Where a robot's 90 mm mast tube passes through a 3 mm aluminium deck, it must be held sideways; its foot is bolted down 84 mm below the deck's top. The deck's hole is 100 mm across so that the whole mast can be lifted out, and the deck has M4 nuts at 60 mm from the mast's axis on two opposite sides, in pairs 16 mm apart. With 50 N sideways on the raised camera, the support takes about 930 N. It has to go on and come off with the mast standing, and this part is one of two that together enclose the tube; 200 a year.

The support has to open, so it is a split ring, and I make both halves the same piece. Each has one ear with a 4.5 mm clearance hole and one with an M4 thread, so a half turned through 180° fits its partner and one jig drills them all.

It is milled from 6061-T6, 14 mm high, with 8 mm of wall round the tube. The halves stop 1 mm apart, so the two clamp screws close on the tube before the ears can meet.

The ring itself overlaps the deck's edge by only 3 mm. A lug 28 mm wide therefore reaches out to 65 mm and takes two M4 screws into the deck. Shared by the four screws of both halves, 930 N is about 230 N each. Fillets of 3.2 mm ease the corners where ears and lug meet the ring.

The model, in build123d:

```python
"""Mast clamp. One of two equal halves."""

import math
from build123d import *

TUBE_R = (45, 38, 31, 24)
CLAMP_R = 53
CLAMP_H = 14
CLAMP_GAP = 1
CLAMP_EAR = 66
CLAMP_EAR_T = 10
CLAMP_SCREW_Y = 60
CLAMP_HOLES = [(60, -8), (60, 8)]
CLEAR = {2: 2.4, 3: 3.4, 4: 4.5, 5: 5.5}
ORIGIN = [(0, 0)]
AHEAD = Plane.YZ  # sketch in y and z; its own z runs toward +x


def rod(d, z0, z1, at=ORIGIN, plane=Plane.XY, mode=Mode.ADD):
    with Locations(*[plane.location * Location((x, y, min(z0, z1))) for x, y in at]):
        Cylinder(d / 2, abs(z1 - z0), align=(Align.CENTER, Align.CENTER, Align.MIN), mode=mode)


def hole(d, z0, z1, at=ORIGIN, plane=Plane.XY):
    rod(d, z0, z1, at, plane, Mode.SUBTRACT)


def prism(sketch, z0, z1, plane=Plane.XY, mode=Mode.ADD):
    extrude(plane.offset(z0) * sketch, amount=z1 - z0, dir=plane.z_dir, mode=mode)


def rounded(w, h, r, x=0, y=0, turn=0):
    """A rectangle with round corners about (x, y), swung about the origin; a slot if r is half its lesser side."""
    with BuildSketch() as shape:
        with Locations(Rotation(0, 0, turn) * Location((x, y))):
            if r < min(w, h) / 2:
                RectangleRounded(w, h, r)
            else:
                SlotOverall(max(w, h), min(w, h), rotation=0 if w > h else 90)
    return shape.sketch


def mast_clamp_plan():
    with BuildSketch() as plan:
        Circle(CLAMP_R)
        add(rounded(2 * CLAMP_EAR_T, 2 * CLAMP_EAR, 1))
        add(rounded(24, 28, 5, CLAMP_R))
        Circle(TUBE_R[0], mode=Mode.SUBTRACT)
        with Locations((CLAMP_GAP / 2, 0)):
            Rectangle(3 * CLAMP_EAR, 3 * CLAMP_EAR, align=(Align.MAX, Align.CENTER), mode=Mode.SUBTRACT)
        fillet([v for v in plan.vertices() if abs(math.hypot(v.X, v.Y) - CLAMP_R) < 0.01], 3.2)
    return plan.sketch


with BuildPart() as clamp:
    prism(mast_clamp_plan(), 0, CLAMP_H)
    hole(CLEAR[4], 0, CLAMP_H, CLAMP_HOLES)
    hole(CLEAR[4], 0, CLAMP_EAR_T + 2, [(CLAMP_SCREW_Y, CLAMP_H / 2)], AHEAD)
    hole(4, 0, CLAMP_EAR_T + 2, [(-CLAMP_SCREW_Y, CLAMP_H / 2)], AHEAD)

result = clamp.part
```
